At the control end of a generator, the upper part of the fuel tank's end and the rubber mounts and earth lead above it need a cover against knocks.

**Fits to** (heights from the ground, widths from the centreline):
- Two upright 28 mm frame tubes at ±310, with 5.5 mm tapping screws in their end faces at heights 211 and 286
- Tank end 74 mm behind the tubes' outer faces

**Must**
- Cover heights 210 to 290 between the tubes
- Leave the space above 310 open, for a hand on the fuel cap
- Pass air through at least 50 cm², with no opening that lets a 12.5 mm ball in
- Take a 200 N push at its middle
- Stand rain and spilt diesel
- Come off with a screwdriver

Quantity: 400 a year.

The panel spans 620 mm between screws but is only about 100 mm high, so bending decides its shape. A 200 N push gives 200 x 620 / 4 = 31 N m. Flat 1.5 mm sheet has a section modulus of 37 mm³ and would fold at over 800 MPa. With an 18 mm lip along the top and bottom edges it has about 277 mm³, and the stress is 112 MPa.

The lips end at ±290 mm, 6 mm short of the frame tubes, so the flat ends can lie on the tubes' faces. Over the lips the panel reaches from 196 to 301 mm, below the hand's space.

It is DC01, laser cut, folded twice and powder coated. Two fields of 32 diamonds, 10 mm across their flats, give 64 cm² of air. They lie near the ends, away from the middle, where the bending is greatest.

The model, in FreeCAD:

```python
"""Tank guard."""

import math

import FreeCAD as App
import Part
from FreeCAD import Vector

HALF_W = 310
SHEET = 1.5
M6_CLEAR = 7
VENT, VENT_PITCH, CORNER = 10, 18.4, 5
GUARD_LIP = 18
END_W, END_LIP_W = 644, 580
LOW_Z, LOW_SCREW_Z, LOW_VENT_Y = (199, 298), (211, 286), 234
SIDES = (-1, 1)


def vent_field(columns, rows):
    """Centres of a field of diamonds, with a second grid between the first."""
    return [
        ((i - (columns - k - 1) / 2) * VENT_PITCH, (j - (rows - k - 1) / 2) * VENT_PITCH)
        for k in (0, 1)
        for i in range(columns - k)
        for j in range(rows - k)
    ]


def diamond(cx, cy):
    """Cutter for one vent, with its corners on the x and y directions."""
    r = VENT * math.sqrt(2) / 2
    corners = [
        Vector(cx + r, cy, 0),
        Vector(cx, cy + r, 0),
        Vector(cx - r, cy, 0),
        Vector(cx, cy - r, 0),
    ]
    return Part.Face(Part.makePolygon(corners + corners[:1])).extrude(Vector(0, 0, SHEET))


x, (low, high) = END_LIP_W / 2, LOW_Z
middle = (low + high) / 2

# The outer face lies on z = 0, and y is the height above the floor
plate = Part.makeBox(END_W, high - low, SHEET, Vector(-END_W / 2, low, 0))
plate = plate.makeFillet(
    CORNER, [e for e in plate.Edges if abs(e.tangentAt(e.FirstParameter).z) > 0.9]
)

screws = [
    Part.makeCylinder(M6_CLEAR / 2, SHEET, Vector(s * HALF_W, z, 0))
    for s in SIDES
    for z in LOW_SCREW_Z
]

vents = [
    diamond(s * LOW_VENT_Y + px, middle + py)
    for s in SIDES
    for px, py in vent_field(5, 4)
]


def bend(radius):
    """Quarter arc of the lip's bend, from the plate round to the lip."""
    d = radius * math.sqrt(0.5)
    return Part.Arc(
        Vector(-x, low, 2 * SHEET - radius),
        Vector(-x, low - d, 2 * SHEET - d),
        Vector(-x, low - radius, 2 * SHEET),
    ).toShape()


# Lip folded up from the lower edge, with an inside bend radius of one sheet
upright = Part.makePolygon([
    Vector(-x, low - 2 * SHEET, 2 * SHEET),
    Vector(-x, low - 2 * SHEET, GUARD_LIP),
    Vector(-x, low - SHEET, GUARD_LIP),
    Vector(-x, low - SHEET, 2 * SHEET),
])
root = Part.makePolygon([
    Vector(-x, low, SHEET),
    Vector(-x, low + SHEET, SHEET),
    Vector(-x, low + SHEET, 0),
    Vector(-x, low, 0),
])
profile = Part.Wire([bend(2 * SHEET)] + upright.Edges + [bend(SHEET)] + root.Edges)
lip = Part.Face(profile).extrude(Vector(END_LIP_W, 0, 0))

result = (
    plate
    .cut(screws + vents)
    .fuse([lip, lip.mirror(Vector(0, middle, 0), Vector(0, 1, 0))])
    .removeSplitter()
)
Part.show(result)
```
